At the foot of a vertical cable trunk, a few thin leads need a covered space for their spare loops before they leave to the front.

The trunk is folded steel, 85 mm wide and 40 mm deep, and its lower end is closed. It is open at the back, where it lies against a 40 mm square post; leads reach your part from behind as well. Take the trunk's lower end as height zero and its back as depth zero. Beside it, the top of a floor duct lies 164 mm lower. The edge on the post's side should line up with the trunk's.

The loops need 55 mm of depth and about 100 mm of height. Three leads of up to 5 mm go out through the front. There is no load but a knock from a shoe or a trolley. Clean room, dry; 50 a year.

What is asked for is a lid with depth, not a sealed housing, since leads enter from behind. So I fold a tray: one front, 88 × 110 mm, with all four sides bent back by 65 mm and the rear left open. That gives 63 mm inside for the loops. Its back lies in the trunk's plane, so the front stands 25 mm proud of the trunk.

It ends 110 mm down, 54 mm higher than the floor duct's top. The sheet is DC01, 2 mm thick; with four folded sides it takes a knock without a frame. At 50 a year, laser and press brake beat any drawn box. The price is a small gap at each corner where two bends meet, harmless in a dry room.

Three 8 mm holes stand 18 mm apart, 35 mm below the top, so that 73 of the 106 mm inside, and with it most of each loop, lies below the exits. Each takes a rubber grommet of 5 mm bore, pushed in after painting. In a plain 6 mm hole a 5 mm lead would have only 0.5 mm round it, no room for a grommet, and would rub on the bare cut edge at every tug. The top is welded to the trunk's closed end, and both are painted black.

The part in build123d (millimetres):

```python
"""Trunk end box. x runs to the right, y up and z out to the front: the trunk's lower end lies at y = 390, its back at z = -65, and the edge on the post's side at x = -287."""

import math
from build123d import *

DOWN = (0, 0, -1)
RIGHT = (1, 0, 0)
LEFT = (-1, 0, 0)
BACK = (0, 1, 0)
FRONT = (0, -1, 0)
ADD, CUT = Mode.ADD, Mode.SUBTRACT
SKIN = 2
GATE_POST_U = 295


def row(count, pitch, middle=0):
    return [middle + (k - (count - 1) / 2) * pitch for k in range(count)]


def disc(d, z0, z1, at=((0, 0),), mode=ADD):
    with Locations(*[(x, y, (z0 + z1) / 2) for x, y in at]):
        Cylinder(d / 2, abs(z1 - z0), mode=mode)


def bore(d, z0, z1, at=((0, 0),)):
    disc(d, z0, z1, at, CUT)


def fold_section(t, depth, lip):
    """A flange with inside radius t, from the edge of the flat face, and its return lip."""
    r, k = 2 * t, math.sqrt(0.5)
    with BuildSketch() as sketch:
        with BuildLine():
            ThreePointArc((t, -r), (t * k, t * k - r), (0, -t))
            Line((0, -t), (0, 0))
            ThreePointArc((0, 0), (r * k, r * k - r), (r, -r))
            if lip:
                Line((r, -r), (r, r - depth))
                ThreePointArc((r, r - depth), (r * k, r - depth - r * k), (0, -depth))
                Polyline((0, -depth), (r - lip, -depth), (r - lip, t - depth), (0, t - depth))
                ThreePointArc((0, t - depth), (t * k, r - depth - t * k), (t, r - depth))
                Line((t, r - depth), (t, -r))
            else:
                Polyline((r, -r), (r, -depth), (t, -depth), (t, -r))
        make_face()
    return sketch.sketch


def window(x0, x1, y0, y1):
    return Wire.make_polygon([(x0, y0), (x1, y0), (x1, y1), (x0, y1)])


def panel(rect, t, depth=0, sides="lrbt", lips="", lip=30, cuts=()):
    """Folded sheet with its outer face on z = 0. Flanges (left, right, bottom, top) run to -depth; those in lips turn in again."""
    sides = sides if depth else ""
    x0, x1, y0, y1 = (edge + way * 2 * t * (side in sides) for edge, way, side in zip(rect, (1, -1, 1, -1), "lrbt"))
    folds = {"l": ((x0, y0), LEFT, BACK, y1 - y0), "r": ((x1, y1), RIGHT, FRONT, y1 - y0), "b": ((x1, y0), FRONT, LEFT, x1 - x0), "t": ((x0, y1), BACK, RIGHT, x1 - x0)}
    for side in sides:
        corner, out, along, length = folds[side]
        extrude(Plane(corner, x_dir=out, z_dir=along) * fold_section(t, depth, lip * (side in lips)), length, dir=along)
    extrude(Face(window(x0, x1, y0, y1), list(cuts)), t, dir=DOWN)


with BuildPart() as piece:
    panel((-375, -GATE_POST_U + 8, 280, 390), SKIN, 65)
    bore(8, -SKIN, 0, [(x, 355) for x in row(3, 18, -325)])  # for rubber grommets of 5 mm bore

result = piece.part
```
